- Carries and insulates the release coil of a 24 V holding brake: 690 turns of 0.265 mm enamelled wire, 16 W.
- It lies in a ring-shaped window in a steel yoke. From the yoke's axis, the window runs from 46 to 58 mm diameter; from the pole face, it is 14.5 mm deep.
- Nothing may stand higher than 0.2 mm below the pole face.
- Both coil ends leave outward, 6 mm below the pole face.
- After winding, the coil is potted in the window with epoxy.
- Coil temperature up to 130 °C. The plastic must be flame-retardant.
- 12,000 a year, wound by machine.

Copper space decides everything here, so the walls are as thin as the moulding allows: 0.8 mm at the cheeks' rims and 0.8 to 0.9 mm in the core. The bobbin is 13.8 mm long, with 46.2 mm bore and 57.6 mm cheeks. That leaves about 4.8 × 12 mm for the winding. The 690 wires hold 38 mm² of copper, two thirds of that section, so the layers must lie neatly.

PBT with 30 % glass, grade V0, stands the 130 °C and keeps thin cheeks stiff under the wire. The groove opens outward, so the mould parts through the axis and a slide forms the bore. The cheeks thicken by 0.15 mm toward the core, as draft.

The gate would leave a stub on the rim, where only 0.2 mm is free. A flat 28.3 mm from the axis gives it 0.7 mm to the yoke.

The part in CadQuery (millimetres):

```python
"""Brake bobbin. z = 0 is its end toward the pole face, 0.7 mm below that face; z points into the yoke, to the window's floor."""

import math
import cadquery as cq

WINDOW_IN = 46
WINDOW_OUT = 58
BOBBIN_WALL, BOBBIN_L = 0.8, 13.8  # at 130 C and 21.6 V its 290 ampere-turns pull 440 N across 0.18, and still release when wear has opened the gap to 0.28
BOBBIN_FLAT, BOBBIN_FLAT_W, BOBBIN_DRAFT = 28.3, 16, 1  # from the axis; the gate lies on this flat, and its vestige stays clear of the yoke


def tan(degrees):
    return math.tan(math.radians(degrees))


def section(contour):
    """Half section of a turned shape."""
    return cq.Workplane("XZ").polyline([(d / 2, z) for d, z in contour]).close()


BOBBIN_IN, BOBBIN_OUT = WINDOW_IN + 0.2, WINDOW_OUT - 0.4
WINDING_IN, CHEEK_ROOT = BOBBIN_IN + 2 * BOBBIN_WALL + 0.2, BOBBIN_WALL + 0.15
WINDING = [(WINDING_IN, CHEEK_ROOT), (BOBBIN_OUT, BOBBIN_WALL), (BOBBIN_OUT, BOBBIN_L - BOBBIN_WALL), (WINDING_IN, BOBBIN_L - CHEEK_ROOT)]

bobbin = section(
    [(BOBBIN_IN, 0), (BOBBIN_OUT, 0), WINDING[1], WINDING[0], WINDING[3], WINDING[2], (BOBBIN_OUT, BOBBIN_L), (BOBBIN_IN + 0.2, BOBBIN_L)]
).revolve(360, (0, 0, 0), (0, 1, 0))

half = BOBBIN_FLAT_W / 2
low = BOBBIN_FLAT - half * tan(BOBBIN_DRAFT)
flat = (
    cq.Workplane("XY")
    .polyline([(-half, low), (0, BOBBIN_FLAT), (half, low), (half, BOBBIN_OUT), (-half, BOBBIN_OUT)])
    .close()
    .extrude(BOBBIN_L)
)

result = bobbin.cut(flat)
```
